At each end of a motor's stator stack, an insulator keeps the coils off the steel and guides the wire; 40,000 are needed a year. The stack's end face is the datum: it has twelve teeth 11.5 wide between radii 42.2 and 53.5, slot mouths of 2.8 for a winding needle, and, counted from one tooth, 2.7 holes at 60° and -60° on radius 56. Liners 0.25 thick line the slots and stand 2.5 out of the stack. The stack's bore is 82, and resin poured round the coils afterwards leaves 82.2 free for the rotor. Each coil of 0.8 mm wire rises to about 7.5 at its inner end and 10.4 at its outer. At one end, 24 terminal pins of 1.2 x 10, with knurled shanks, stand 55.2 out and 5 each side of the teeth's centrelines, and enter a circuit board at 12, with 2.2 holes at 60°, 150° and 300° on radius 55.2. At the other, four frame keys, 4.4 across, start at 0° on a 116.4 circle, in a room of 115.6. The winding reaches about 120 °C.

One ring for all twelve teeth goes on in a single move, and one shape serves both ends, so one mould makes all 40,000. PBT with 30 % glass insulates, flows into thin walls and bears the winding's 120 °C.

Each tooth gets a saddle 3.5 mm high with edges rounded to 1 mm, so that the wire isn't bent sharply. An inner cheek of 8.5 mm and an outer one of 12 mm stand above the coil's 7.5 and 10.4. The outer cheeks also carry the board. The inner cheeks stop at the slot mouths and leave the needle its lane.

Bosses 8 mm high grip the pins over 3.5 mm, and notches beside them let the wire through. Two pegs enter the stack; three uneven ones let the board on one way only. Four notches in the rim clear the frame's keys. Pockets under the saddles bring their walls to about 1.6 mm. The cheeks have half a degree of draft.

The part in FreeCAD (millimetres):

```python
"""Tooth insulator. One moulding covers an end of all the teeth. Origin: on the axis, at the stack's end."""

import math
import FreeCAD as App
import Part
from FreeCAD import Vector

DRAFT = 1  # of the saddles' sides and the wire notches
TEETH = 12
STATOR_BORE = 82
STATOR_SHOULDER_D, STATOR_KEY_D, STATOR_KEY_PLAY = 116.4, 4.4, 1  # four keys in the frame clock the stator; bedded in its resin, they hold it when heat eases the shrink fit
TOOTH_W = 11.5
TOOTH_TIP, TOOTH_ROOT = 42.2, 53.5  # from the axis; the slots have round bottoms, so that the yoke keeps its full depth between the teeth
SLOT_MOUTH = 2.8
TOOTH_MIDDLE = (TOOTH_TIP + TOOTH_ROOT) / 2
LINER_T = 0.25
INSULATOR_D, INSULATOR_T, INSULATOR_PLAY, INSULATOR_DRAFT = 114.4, 2, 0.05, 0.5
SADDLE_H, SADDLE_R, SADDLE_WALL = 3.5, 1, 1.6
INNER_CHEEK_H, OUTER_CHEEK_W, OUTER_CHEEK_H, OUTER_CHEEK_T = 8.5, 26, 12, 1.6
PEG_CIRCLE = 112
PEG_ANGLES = (60, -60)
PEG_D = 2.4
PEG_L = 3
RING_PEG_ANGLES = (60, 150, 300)
RING_PEG_D = 2
TERMINAL_AT = 55.2
TERMINAL_APART = 10
TERMINAL_D = 1.2
TERMINAL_SUNK = 3.5
TERMINAL_TIGHT = 0.01
TERMINAL_BOSS_D, TERMINAL_BOSS_H, WIRE_NOTCH = 3.2, 8, 3.8
RESIN_BORE = STATOR_BORE + 0.2
ORIGIN, X_AXIS, Z_AXIS = Vector(0, 0, 0), Vector(1, 0, 0), Vector(0, 0, 1)


def tan(degrees):
    return math.tan(math.radians(degrees))


def polar(radius, angle):
    return radius * math.cos(math.radians(angle)), radius * math.sin(math.radians(angle))


def bolt_circle(diameter, count, start):
    return [polar(diameter / 2, start + k * 360 / count) for k in range(count)]


def polygon(points, z):
    """A closed wire on the level z."""
    corners = [Vector(x, y, z) for x, y in points]
    return Part.makePolygon(corners + corners[:1])


def tapered_block(x_min, x_max, width, height, draft):
    """A block on z = 0, centred on the x axis, narrowing upwards by its draft."""
    wires = []
    for z in (0, height):
        inset = z * tan(draft)
        x0, x1, y = x_min + inset, x_max - inset, width / 2 - inset
        wires.append(polygon([(x0, -y), (x1, -y), (x1, y), (x0, y)], z))
    return Part.makeLoft(wires, True, True)


def rounded_rectangle(length, width, radius, z):
    """A closed wire on the level z, centred on the z axis."""
    x, y = length / 2 - radius, width / 2 - radius
    arcs = [
        Part.makeCircle(radius, Vector(cx, cy, z), Z_AXIS, start, start + 90)
        for cx, cy, start in ((x, y, 0), (-x, y, 90), (-x, -y, 180), (x, -y, 270))
    ]
    edges = []
    for k, arc in enumerate(arcs):
        edges.append(Part.makeLine(arcs[k - 1].Vertexes[-1].Point, arc.Vertexes[0].Point))
        edges.append(arc)
    return Part.Wire(edges)


def around(shape):
    """A copy of the shape for each tooth."""
    return [shape.rotated(ORIGIN, Z_AXIS, k * 360 / TEETH) for k in range(TEETH)]


STATOR_KEYS = bolt_circle(STATOR_SHOULDER_D, 4, 0)
PEG_HOLES = [polar(PEG_CIRCLE / 2, a) for a in PEG_ANGLES]
RING_PEGS = [polar(TERMINAL_AT, a) for a in RING_PEG_ANGLES]
HALF_PITCH = 180 / TEETH

INNER_CHEEK_X, OUTER_CHEEK_X, SADDLE_Y = TOOTH_TIP - INSULATOR_PLAY, TOOTH_ROOT + INSULATOR_PLAY, TOOTH_W / 2 - INSULATOR_PLAY


def inner_cheek():
    """Between two slot mouths: the winding needle's lane runs on between the cheeks."""
    inside = STATOR_BORE / 2 - 3
    wires = []
    for z in (0, INNER_CHEEK_H):
        inset = z * tan(INSULATOR_DRAFT)
        lip = (SLOT_MOUTH / 2 + inset) / math.cos(math.radians(HALF_PITCH))
        front = INNER_CHEEK_X - inset
        y_inside, y_front = inside * tan(HALF_PITCH) - lip, front * tan(HALF_PITCH) - lip
        wires.append(polygon([(inside, -y_inside), (front, -y_front), (front, y_front), (inside, y_inside)], z))
    cheek = Part.makeLoft(wires, True, True)
    # thicker between the liners
    cheek = cheek.fuse(tapered_block(INNER_CHEEK_X - 2 * LINER_T, INNER_CHEEK_X + 2 * LINER_T, TOOTH_W - 1, INNER_CHEEK_H, INSULATOR_DRAFT))
    bore_r = RESIN_BORE / 2 + INSULATOR_PLAY
    bore = Part.makeCone(bore_r, bore_r + INNER_CHEEK_H * tan(INSULATOR_DRAFT), INNER_CHEEK_H)
    return cheek.cut(bore).removeSplitter()


def outer_cheek(bosses):
    """With rounded upper corners, and a wire notch over each boss."""
    cheek = tapered_block(OUTER_CHEEK_X, OUTER_CHEEK_X + OUTER_CHEEK_T, OUTER_CHEEK_W, OUTER_CHEEK_H, INSULATOR_DRAFT)
    corners = [
        e for e in cheek.Edges
        if abs(e.CenterOfMass.z - OUTER_CHEEK_H) < 0.01 and abs(e.CenterOfMass.y) > OUTER_CHEEK_W / 2 - 1
    ]
    cheek = cheek.makeFillet(4, corners)
    notch = tapered_block(-TERMINAL_BOSS_D, TERMINAL_BOSS_D, WIRE_NOTCH, OUTER_CHEEK_H - TERMINAL_BOSS_H, DRAFT)
    notch = notch.rotated(ORIGIN, X_AXIS, 180)
    return cheek.cut([notch.translated(Vector(x, y, OUTER_CHEEK_H)) for x, y in bosses])


def saddle():
    top = SADDLE_Y - SADDLE_H * tan(DRAFT)
    x = INNER_CHEEK_X - 0.5
    profile = Part.makePolygon([
        Vector(x, -SADDLE_Y, 0), Vector(x, SADDLE_Y, 0), Vector(x, top, SADDLE_H), Vector(x, -top, SADDLE_H), Vector(x, -SADDLE_Y, 0),
    ])
    length = OUTER_CHEEK_X - INNER_CHEEK_X + 1
    body = Part.Face(profile).extrude(Vector(length, 0, 0))
    upper = [e for e in body.Edges if e.BoundBox.ZMin > SADDLE_H - 0.01 and e.BoundBox.XLength > length - 0.01]
    return body.makeFillet(SADDLE_R, upper)


def tooth_cap():
    """What covers the end of the tooth on +x: a saddle between two cheeks, and two bosses for terminal pins."""
    bosses = [(TERMINAL_AT, side * TERMINAL_APART / 2) for side in (-1, 1)]
    parts = [outer_cheek(bosses), saddle()]
    for x, y in bosses:
        parts.append(Part.makeCone(TERMINAL_BOSS_D / 2, TERMINAL_BOSS_D / 2 - 0.1, TERMINAL_BOSS_H, Vector(x, y, 0)))
    cap = inner_cheek().multiFuse(parts).removeSplitter()
    holes = [
        Part.makeCylinder((TERMINAL_D - TERMINAL_TIGHT) / 2, TERMINAL_SUNK, Vector(x, y, TERMINAL_BOSS_H - TERMINAL_SUNK))
        for x, y in bosses
    ]
    return cap.cut(holes).removeSplitter()


def saddle_pockets():
    """Under the saddles, for an even wall."""
    length, width, depth = TOOTH_ROOT - TOOTH_TIP - 1, 2 * (SADDLE_Y - SADDLE_WALL), SADDLE_H - SADDLE_WALL
    inset = depth * tan(2)
    pocket = Part.makeLoft([
        rounded_rectangle(length, width, 1, 0),
        rounded_rectangle(length - 2 * inset, width - 2 * inset, 1 - inset, depth),
    ], True, True)
    return around(pocket.translated(Vector(TOOTH_MIDDLE, 0, 0)))


def peg(diameter):
    """With a long lead-in."""
    pin = Part.makeCylinder(diameter / 2, PEG_L - 1)
    lead_in = Part.makeCone(diameter / 2, diameter / 2 - 0.4, 1, Vector(0, 0, PEG_L - 1))
    return pin.fuse(lead_in).removeSplitter()


pockets = True

insulator = Part.makeCylinder(INSULATOR_D / 2, INSULATOR_T)
insulator = insulator.cut(Part.makeCylinder(OUTER_CHEEK_X, INSULATOR_T))
insulator = insulator.cut([
    Part.makeCylinder((STATOR_KEY_D + STATOR_KEY_PLAY) / 2, INSULATOR_T, Vector(x, y, 0)) for x, y in STATOR_KEYS
])
insulator = insulator.multiFuse(around(tooth_cap())).removeSplitter()
insulator = insulator.multiFuse([
    Part.makeCone(TERMINAL_BOSS_D / 2, TERMINAL_BOSS_D / 2 - 0.15, OUTER_CHEEK_H, Vector(x, y, 0)) for x, y in RING_PEGS
]).removeSplitter()
insulator = insulator.multiFuse([
    peg(RING_PEG_D).translated(Vector(x, y, OUTER_CHEEK_H)) for x, y in RING_PEGS
]).removeSplitter()
insulator = insulator.multiFuse([
    peg(PEG_D).rotated(ORIGIN, X_AXIS, 180).translated(Vector(x, y, 0)) for x, y in PEG_HOLES
]).removeSplitter()
if pockets:
    insulator = insulator.cut(saddle_pockets()).removeSplitter()

result = insulator
Part.show(result)
```
